In a small greased wheel drive, this gear sits on the motor's shaft and turns a nylon gear of 48 teeth at a quarter of its own speed. Heights count from the motor's face: the knurled 2 mm shaft ends at 10.5; the gearbox floor lies at 2.0; two screw heads, 5.6 mm wide and 17 apart, reach 4.4; and the nylon gear, 18 mm away, has its teeth between 3.5 and 7.0 (module 0.6, 20 degrees, profile shift -0.3). The motor gives 1.8 mN m at about 5,200 rpm and 9 at most, in both directions, and 200,000 gears are needed a year.

A quarter of the speed means 12 teeth, and 0.6 x (12 + 48) / 2 gives the 18 mm. Twelve teeth of 20 degrees would be undercut, so I shift the profile by +0.3, just above the (17 - 12) / 17 = 0.29 that avoids it, and which the nylon gear's -0.3 balances.

The load is small: 9 mN m at a radius of 3.6 mm is 2.5 N, or about 4 MPa at the tooth's root. Acetal carries that easily and runs well against nylon. Moulding gives the teeth at no extra cost.

The pinion is 5.5 mm long and lies between heights 2.8 and 8.3. That covers the other gear's face with room at both ends, clears the floor by 0.8 and gives the press fit its length. Over the tips it measures 8.6 mm and so passes between the screw heads. The bore is 0.04 under the shaft, with a lead-in on the motor's side, and 2 mm of material stand between bore and tooth root.

CAD program (build123d, mm):

```python
"""Wheel pinion. Upside down against the heights from the motor's face: z = 0 is the end away from the motor, at height 8.3, and z = 5.5 the motor's side, at 2.8."""

import math
from build123d import *

LEAD_IN = 0.4  # a bore's chamfer unless another is given; the pinion's is 0.25
SHAFT_FIT = 0.04
WHEEL_MODULE = 0.6
WHEEL_PINION = 12
WHEEL_SHIFT = 0.3
PINION_H = 5.5
MOTOR_SHAFT = 2
CUT = Mode.SUBTRACT


def polar(r, degrees):
    return r * math.cos(math.radians(degrees)), r * math.sin(math.radians(degrees))


def level(z):
    return Plane.XY.offset(z)


def turned(points, mode=Mode.ADD, rounds=None, arc=360, middle=180):
    """Revolves (r, z) points about z. rounds: {index of a point: radius}."""
    with BuildSketch(Plane.XZ.rotated((0, 0, middle - arc / 2))) as section:
        outline(points, rounds)
    add(revolve(section.sketch, Axis.Z, arc, mode=Mode.PRIVATE), mode=mode)


def outline(points, rounds=None, mode=Mode.ADD):
    """A polygon in the open sketch, with some of its corners rounded."""
    face = Face(Wire.make_polygon(points))
    for index, radius in (rounds or {}).items():
        face = face.fillet_2d(radius, [face.vertices().sort_by_distance((*points[index], 0))[0]])
    add(face if face.normal_at().Z > 0 else -face, mode=mode)


def bore(d, z0, z1, lead=LEAD_IN, mode=CUT):
    """A straight hole from z0 to z1, with a lead-in at z0."""
    way = math.copysign(1, z1 - z0)
    mouth = [(d / 2 + lead, z0), (d / 2, z0 + way * lead)] if lead else [(d / 2, z0)]
    turned([(0, z0), *mouth, (d / 2, z1), (0, z1)], mode)


def teeth(module, count, shift, z0, z1, gap_first=False):
    """Involute teeth of 20 degrees, with 0.15 module of backlash in each mesh."""
    pitch, pressure = module * count / 2, math.radians(20)
    base, root, tip = pitch * math.cos(pressure), pitch - module * (1.25 - shift), pitch + module * (0.9 + shift)
    involute = lambda a: math.tan(a) - a
    half = lambda r: math.degrees((math.pi / 2 + 2 * shift * math.tan(pressure) - 0.075) / count + involute(pressure) - involute(math.acos(min(base / r, 1))))
    foot, step = max(base, root), 360 / count
    radii, edges = (foot, (foot + tip) / 2, tip), []
    for k in range(count):
        at = (k + 0.5 * gap_first) * step
        rising, falling = ([polar(r, at + way * half(r)) for r in radii] for way in (-1, 1))
        edges += [Edge.make_three_point_arc(*rising), Edge.make_line(rising[-1], falling[-1]), Edge.make_three_point_arc(*falling[::-1])]
        gap = [polar(root, at + half(foot)), polar(root, at + step - half(foot))]
        gap = [falling[0], *gap, polar(foot, at + step - half(foot))] if foot > root else gap
        edges += [Edge.make_line(a, b) for a, b in zip(gap, gap[1:])]
    with BuildSketch(level(z0)) as wheel:
        add(Face(Wire(edges)))
    extrude(wheel.sketch, z1 - z0)


module = WHEEL_MODULE
count = WHEEL_PINION
shift = WHEEL_SHIFT

with BuildPart() as pinion:
    teeth(module, count, shift, 0, PINION_H)
    bore(MOTOR_SHAFT - SHAFT_FIT, PINION_H, 0, 0.25)

result = pinion.part
```
